This rib stands across a flooded underwater hull, outside a 12 mm frame rail, and holds skin and foam in place. Measured from centreline and seam, the rail's outer face is at y = 232, with a mortise 30.5 × 12.5 mm at z = −22 and holes for M6 screws at z = 63 and −147. The 6 mm skin's outside passes through (518, 0), (507, 41), (470, 66), (386, 81) and (236, 87) above, and (504, −33), (423, −97), (297, −153) and (227, −177) below. Two M5 skin screws enter at y = 276 and 420 on the underside, in the rib's middle plane and square to the skin's outline there; as the hull deepens aft, they lean up to 11° from square to the skin itself. Two M8 rods for the foam pass at (290, 42) and (385, 42), and the foam lifts with about 100 N near y = 380. Sensor leads must run fore and aft just outside the rail. Sea water; 12 a year.

The load is small: 100 N at 148 mm from the rail is 15 N m, or about 70 N on each of two screws 210 mm apart. Threads set the thickness. In 12 mm plate an M6 thread in the edge keeps 3 mm on each side, so I cut the rib by laser from 12 mm 5052 and anodise it.

A tenon 30 mm high and 11 mm long locates it in the rail. The outer edge follows the skin with 0.25 mm of play at the fore face. It is cut straight through the plate, and the hull deepens aft, so underneath the gap opens to about 2.7 mm at the after face. Two windows let water and leads through. The inner one, from y = 256 to 345, is the cable way and leaves a rim of about 16 mm along the skin. The outer one leaves about 28 mm. At y = 276 the skin screw's hole would leave only about 2 mm of the thin rim behind it, so a boss 5 mm high and about 40 mm long stays at the window's inner end. The rods get 9 mm holes in the web above both windows.

The part in build123d (millimetres):

```python
"""Bow rib, drawn flat from centreline and seam, as it stands to starboard: the part's x and y are the hull's y and z, and its z runs aft from the fore face.

In the functions, the hull's x runs aft from the bow. They also serve the skin and the other ribs, some of which carry slide nuts, echo sounders or pod feet; this one has none.
"""

import functools
import math
from collections import namedtuple
from build123d import *

SEAM_Z = 302
PORT, STARBOARD = SIDES = (-1, 1)
DECK, BELLY = 1, -1
WALL = 6
LINES = [  # x, half beam, deck height, belly depth, belly fullness (0 a vee, 1 as square as the deck)
    (0, 262, 8, 8, 1), (4, 310, 18, 18, 1), (25, 365, 30, 31, 0.95), (90, 430, 50, 61, 0.7), (220, 477, 72, 121, 0.35), (420, 513, 86, 205, 0.1),
    (660, 535, 96, 278, 0), (940, 546, 107, 304, 0), (1240, 546, 104, 302, 0), (1530, 542, 87, 274, 0.1), (1780, 510, 66, 207, 0.25),
    (1980, 446, 44, 122, 0.5), (2110, 393, 30, 59, 0.8), (2170, 360, 28, 33, 1), (2196, 330, 20, 20, 1), (2200, 300, 9, 9, 1)]
MID_WINDOW = (1254, -34, 52, 60)
PLATE = 12
FIT = 0.5
SKIN_GAP = 0.25
TENON, TENON_LONG = 30, 11
RAIL_IN = 220
RAIL_OUT = RAIL_IN + PLATE
RIB_X = {"Bow rib": 494, "Fore pod rib": 668, "Aft pod rib": 882, "Mid rib": 1222, "Tunnel rib": 1480, "Well rib": 1585, "Stern rib": 2024}
RIB_TENON_Z, RIB_POST, RIB_RIM = -22, 24, 16
RIB_WINDOW, RIB_BAND = (361, 470, 26), 28  # y0, y1 and top; the band left along the skin
LANE_EDGE = 345
LANE_TOP = -18
SIDE_SCREWS = {"Tunnel rib": (-11, -50), "Well rib": (-22, -60)}
BILGE_SCREWS = {"Bow rib": (276, 420), "Fore pod rib": (380,), "Aft pod rib": (380,), "Mid rib": (380,), "Well rib": (380,), "Stern rib": (362,)}
KEEL_RIBS, KEEL_SCREW_Y = ("Fore pod rib", "Aft pod rib", "Mid rib", "Well rib"), 276
ANCHOR_X, ANCHOR_RIB, SLIDE_NUT_DEEP, SLOT_BOSS = 940, "Aft pod rib", 10.5, (60, 28)  # the nut's depth under the screw's head
SLOT_HIGH = 8.5
SLOT_NECK = 10
NUT_PIN = (3, 16)
NUT_PIN_DEEP = 7.5
SlideNut = namedtuple("SlideNut", "length width along through pins")  # its travel each way along the plate's edge and through the plate; its pins, from the screw
RIB_NUT = SlideNut(20, 14, 0.6, 2.5, (8.5,))  # the slot's ends keep it from turning, and one pin from falling out
FOAM_RODS = ((290, 42), (385, 42))
FOOT_BOLT_Z = (-38, -64)
MID_SOUNDER, AFT_SOUNDER = (50, 72, 50), (62, 44, 50)  # long, high, deep
MID_SOUNDER_TILT, AFT_SOUNDER_AT = 27, (402, -5)
PITCH = {3: 0.5, 4: 0.7, 5: 0.8, 6: 1, 8: 1.25, 12: 1.5, 16: 1.5, 20: 1.5}
CLEAR = {3: 3.4, 4: 4.5, 5: 5.5, 6: 6.6, 8: 9}
SINK, HEAD_SUNK = 2.24, 0.4  # ISO 10642 head over its thread, and its depth under the skin
X, Y, Z = Vector(1, 0, 0), Vector(0, 1, 0), Vector(0, 0, 1)
Bore = namedtuple("Bore", "at along d depth thread sink flat under", defaults=(0, 0, False, 0))


def tapped(at, along, d, thread):
    """A tapped hole, drilled two and a half pitches past its thread."""
    return Bore(Vector(at), Vector(along), d, thread + 2.5 * PITCH[d], thread)


def plain(at, along, d, depth, **more):
    return Bore(Vector(at), Vector(along), d, depth, **more)


def tap_drill(d):
    return round(d - PITCH[d] + 0.01, 1)


def moved(bores, place):
    return [b._replace(at=(place * Pos(b.at)).position, along=(place * Pos(b.along)).position - place.position) for b in bores]


def bore(bores):
    """Cuts these holes from the part in hand, each with its thread, countersink and drill point."""
    cutters = []
    for b in bores:
        r = (tap_drill(b.d) if b.thread else b.d) / 2
        rim = [(b.sink / 2 + 1, -1)] if b.under else [(b.sink / 2, -4), (b.sink / 2, 0)]
        mouth = [*rim, (b.d / 2, (b.sink - b.d) / 2)] if b.sink else [(b.d / 2, -2)]
        step = [(b.d / 2, b.thread), (r, b.thread)] if b.thread else []
        outline = [(0, mouth[0][1]), *mouth, *step, (r, b.depth), (0, b.depth + (0 if b.flat else 0.6 * r))]
        cutter = Solid.revolve(Face(Wire.make_polygon([(u, 0, v) for u, v in outline])), 360, Axis.Z)
        cutters.append(Plane(b.at, z_dir=b.along).location * (cutter.transform_geometry(Matrix()) if b.under else cutter))  # as a spline where it meets the lofted skin
    add(cutters, mode=Mode.SUBTRACT)


def openings(rows, radius=None):
    """Round-cornered openings (x, y, length, width); without a radius their ends are half rounds, or their corners R20 if they are wider than long."""
    with BuildSketch() as sketch:
        for x, y, length, width in rows:
            with Locations((x, y)):
                if length == width and not radius:
                    Circle(width / 2)
                elif radius or width > length:
                    RectangleRounded(length, width, radius or 20)
                else:
                    SlotOverall(length, width)
    return sketch.sketch


def spans(rows):
    return [((x0 + x1) / 2, (y0 + y1) / 2, x1 - x0, y1 - y0) for x0, x1, y0, y1 in rows]


SPANS = len(LINES) - 1
FAIRED = [[2 * a - b for a, b in zip(*LINES[:2])], *LINES, [2 * b - a for a, b in zip(*LINES[-2:])]]


def station(u):
    """The lines, faired by a cubic B-spline; u counts rows from the bow."""
    i = min(max(int(u), 0), SPANS - 1)
    t = u - i
    weights = ((1 - t) ** 3, 3 * t ** 3 - 6 * t * t + 4, -3 * t ** 3 + 3 * t * t + 3 * t + 1, t ** 3)
    return [sum(w * row[k] for w, row in zip(weights, FAIRED[i:])) / 6 for k in range(5)]


def outside(half, u, t):
    """A point of the starboard skin; t runs from the seam (0) to the centreline (1)."""
    x, beam, deck, belly, full = station(u)
    full = 1 if half == DECK else full
    lean, rise, spread = 0.02 - 0.008 * full, 0.45 + 0.47 * full, 0.15 + 0.77 * full
    w = ((1 - t) ** 3, 3 * t * (1 - t) ** 2, 3 * t * t * (1 - t), t ** 3)
    return Vector(x, beam * (w[0] + w[1] * (1 - lean) + w[2] * spread), (deck if half == DECK else -belly) * (w[1] * rise + w[2] + w[3]))


def normal(half, u, t, e=0.001):
    return (outside(half, u + e, t) - outside(half, u - e, t)).cross(outside(half, u, t + e) - outside(half, u, t - e)).normalized() * -half


def root(rising, low, high):
    for _ in range(22):
        middle = (low + high) / 2
        low, high = (low, middle) if rising(middle) > 0 else (middle, high)
    return low


@functools.cache
def spot(half, x, y=None, z=None, t=None, inset=0):
    """The point at x and one of y, z or t that lies inset inside the skin, and the skin's normal there."""
    n = Vector()
    for _ in range(4 if inset else 1):
        u = root(lambda v: station(v)[0] - x - n.X * inset, 0, SPANS)
        if y is not None:
            t = root(lambda v: abs(y) + n.Y * inset - outside(half, u, v).Y, 0, 1)
        elif z is not None:
            t = root(lambda v: half * (outside(half, u, v).Z - z - n.Z * inset), 0, 1)
        n = normal(half, u, t)
    p = outside(half, u, t) - n * inset
    return (mirrored(p), mirrored(n)) if y is not None and y < 0 else (p, n)


def mirrored(v, side=PORT):
    return Vector(v.X, side * v.Y, v.Z)


def girth(x, inset):
    """The starboard half of the hull's section at x, inset inside the skin, drawn in y and z."""
    deck, belly = ([(p.Y * (p.Y > 1), p.Z) for p in (spot(half, x, t=k / 14, inset=inset)[0] for k in range(1, 15))] for half in (DECK, BELLY))
    seam = (spot(DECK, x, z=0, inset=inset)[0].Y, 0)
    with BuildSketch() as sketch:
        with BuildLine():
            Spline(seam, *deck)
            Line(deck[-1], belly[-1])
            Spline(seam, *belly)
        make_face()
    return sketch.sketch


def narrow_end(x0, x1):
    return x0 if x0 + x1 < LINES[-1][0] else x1


def skin_screw(half, x, d, y=None, z=None, plate=Vector(), hold=13):
    """A countersunk hole, as square to the skin as the plate behind it (given by its normal) allows. The head's middle lies just under the skin."""
    p, n = spot(half, x, y, z, inset=0 if plate.length else hold)
    slant = n.dot(plate)
    along, under = (plate * slant - n).normalized(), round(0.2 + HEAD_SUNK + abs(slant) * (SINK * d + 1) / 2, 1)  # from the skin's highest point at the rim
    return plain((p if plate.length else p + n * hold) - along * (under - HEAD_SUNK), along, CLEAR[d], WALL + 3, sink=SINK * d + 2 * under, under=under)


def behind(screw, d, thread=13):
    """The tapped hole in the plate's edge under a fairing screw."""
    return tapped(screw.at + screw.along * (screw.under + WALL - 1), screw.along, d, thread)


def across(x, side=STARBOARD, thickness=PLATE):
    """A plate that stands across the hull from x aft, drawn in y and z; to port it is turned round."""
    return Plane((x + thickness * (side < 0), 0, 0), Y * side, X * side).location


def rib_screw_z(name):
    x = RIB_X[name]
    return round(spot(DECK, x, RAIL_OUT)[0].Z) - 24, round(spot(BELLY, x, RAIL_OUT + RIB_POST)[0].Z) + 22


def side_screws(name):
    return [skin_screw(BELLY, RIB_X[name], 6, z=z, plate=X) for z in SIDE_SCREWS.get(name, ())]


def bilge_screws(name):
    return [skin_screw(BELLY, RIB_X[name], 5, y=y, plate=X) for y in BILGE_SCREWS.get(name, ())]


def keel_screws(name):
    return [skin_screw(BELLY, RIB_X[name], 5, y=KEEL_SCREW_Y, plate=X)] if name in KEEL_RIBS else []


def rib_sliding(name):
    """The fairing screws at this rib that go into slide nuts."""
    return [] if name == ANCHOR_RIB else keel_screws(name) + (side_screws(name) + bilge_screws(name) if RIB_X[name] > ANCHOR_X else [])


def screw_size(screw):
    return next(d for d, clear in CLEAR.items() if clear == screw.d)


def pin_bores(screws, plate, nut):
    """Beside each screw, from the plate's edge through the lip and across the slot into its floor."""
    return [plain(b.at + b.along * (b.under + WALL - 1) + b.along.cross(plate) * u, b.along, NUT_PIN[0], NUT_PIN_DEEP + NUT_PIN[1] + FIT - WALL + 1) for b in screws for u in nut.pins]


def foot_bolts(name):
    """Where the pod's foot is bolted through the belly into a rib."""
    found = [spot(BELLY, RIB_X[name], z=z) for z in FOOT_BOLT_Z if "pod" in name]
    return [plain(p, Vector(0, -n.Y, -n.Z).normalized(), CLEAR[6], WALL + 2) for p, n in found]


def sounder_place(rib, side=STARBOARD):
    """An echo sounder's face looks out along its z; one of its sides lies on a rib."""
    if rib == "Mid rib":
        x, z, _, height = MID_WINDOW
        look = Y.rotate(Axis.X, -MID_SOUNDER_TILT)
        at = Vector(RIB_X[rib] + (PLATE + MID_SOUNDER[0]) / 2, spot(BELLY, x, z=z, inset=WALL)[0].Y, z) - look * 9
    else:
        look, at = Y, Vector(RIB_X[rib] - (PLATE + AFT_SOUNDER[0]) / 2, *AFT_SOUNDER_AT)
    return Plane(mirrored(at, side), X if rib == "Mid rib" else -X, mirrored(look, side)).location


def sounder_taps(size):
    return [tapped((-size[0] / 2, k * 12, -size[2] * 0.6), X, 5, 10) for k in (-1, 1)]


def sounder_screws(rib, side=STARBOARD):
    taps = moved(sounder_taps(MID_SOUNDER if rib == "Mid rib" else AFT_SOUNDER), sounder_place(rib, side)) if rib in ("Mid rib", "Stern rib") else []
    return [plain(b.at - b.along * PLATE, b.along, CLEAR[5], PLATE + 1, sink=SINK * 5) for b in taps]


def in_edge(screws, plate):
    """Under the heads of these screws, in the plane of this plate, with x along each screw."""
    return [Location(tuple(b.at + b.along * b.under)[:2], math.degrees(math.atan2(b.along.Y, b.along.X))) for b in moved(screws, plate.inverse())]


def t_slots(screws, plate, nut):
    with BuildSketch() as sketch:
        with Locations(*(place * Pos(SLIDE_NUT_DEEP, 0) for place in in_edge(screws, plate))):
            Rectangle(SLIDE_NUT_DEEP, SLOT_NECK, align=(Align.MAX, Align.CENTER))
            Rectangle(SLOT_HIGH, nut.length + 2 * nut.along, align=(Align.MIN, Align.CENTER))
    return sketch.sketch


def rib_bores(name):
    fixed = foot_bolts(name) + bilge_screws(name) + keel_screws(name) * (name == ANCHOR_RIB) if RIB_X[name] < ANCHOR_X else []
    edge = [behind(b, screw_size(b)) for b in fixed] + pin_bores(rib_sliding(name), X, RIB_NUT)
    rods = [plain((y, z, PLATE), -Z, CLEAR[8], PLATE + 1) for y, z in FOAM_RODS if name != "Stern rib"]
    sunk = [b for screw in sounder_screws(name) for b in (screw, screw._replace(at=screw.at + screw.along * PLATE, along=-screw.along))]  # from both faces: the rib serves either side
    return [*(tapped((RAIL_OUT, z, PLATE / 2), X, 6, 15) for z in rib_screw_z(name)), *rods, *moved(edge + sunk, across(RIB_X[name] - PLATE / 2).inverse())]


name = "Bow rib"

x, place, full = narrow_end(RIB_X[name] - PLATE / 2, RIB_X[name] + PLATE / 2), across(RIB_X[name] - PLATE / 2), name != "Stern rib"
with BuildSketch() as lane:
    add(girth(x, WALL + RIB_RIM))
    add(openings(spans([(RAIL_OUT + RIB_POST, LANE_EDGE, -SEAM_Z, RIB_WINDOW[2] if full else LANE_TOP)]), 8), mode=Mode.INTERSECT)
    with Locations(*in_edge(keel_screws(name) + bilge_screws(name), place)):
        RectangleRounded(2 * SLOT_BOSS[1], SLOT_BOSS[0], 8, mode=Mode.SUBTRACT)
with BuildPart() as part:
    with BuildSketch():
        add(girth(x, WALL + SKIN_GAP))
        split(bisect_by=Plane.YZ.offset(RAIL_OUT))
        with Locations((RAIL_OUT, RIB_TENON_Z)):
            Rectangle(2 * TENON_LONG, TENON)
        add(lane.sketch, mode=Mode.SUBTRACT)
        if full:
            with BuildSketch(mode=Mode.SUBTRACT):
                add(girth(x, WALL + RIB_BAND))
                add(openings(spans([(*RIB_WINDOW[:2], -SEAM_Z, RIB_WINDOW[2])]), 8), mode=Mode.INTERSECT)
        if rib_sliding(name):
            add(t_slots(rib_sliding(name), place, RIB_NUT), mode=Mode.SUBTRACT)
    extrude(amount=PLATE, dir=Z)
    bore(rib_bores(name))

result = part.part
```
